Electricians wire a generator controller from behind, inside a cabinet, and need to read what each of its 40 terminals is for.
- The marking goes on the flat, powder-coated steel back of the unit. Positions are in mm from the middle of that back.
- The back is flat for 184 mm across. Openings for the terminal plugs begin at y 27 above and y −26 below, and the marking must not hang over them.
- Two M3 pan-head screws, with heads 5.6 mm across, sit at (±69, 0). They are fitted after the marking and must come out without damaging it.
- Legends should stand as close to both terminal rows as possible.
- Indoor air up to 60 °C, with occasional handling.
- 3,000 a year.

Legends belong right beside the plugs, so I fill nearly all the flat steel between the two rows. The free height is 53 mm. A label 50 mm high, centred, stops 2 mm short of the upper openings and 1 mm short of the lower ones. At 176 mm wide it stays 4 mm inside the flat at each end, clear of the bends.

Adhesive polyester film, 0.2 mm thick, suits warm cabinet air and handling better than paper. A steel-rule die cuts outline and holes together. The corners have a 1 mm radius, since sharp ones lift first.

The two screws get 7 mm holes. That leaves 0.7 mm round each 5.6 mm head, so the head bears on the steel and turns without dragging the film, and the label can be stuck on slightly off centre.

The model, in build123d:

```python
"""Label."""

from build123d import *

COVER_SCREWS = [(-69, 0), (69, 0), (-12.5, 35.5), (22, -33.5)]
LABEL_W, LABEL_H, LABEL_R, LABEL_T, LABEL_HOLE, LABEL_SCREWS = 176, 50, 1, 0.2, 7, COVER_SCREWS[:2]

with BuildPart() as label:
    with BuildSketch():
        RectangleRounded(LABEL_W, LABEL_H, LABEL_R)
        with Locations(LABEL_SCREWS):
            Circle(LABEL_HOLE / 2, mode=Mode.SUBTRACT)
    extrude(amount=LABEL_T)

result = label.part
```
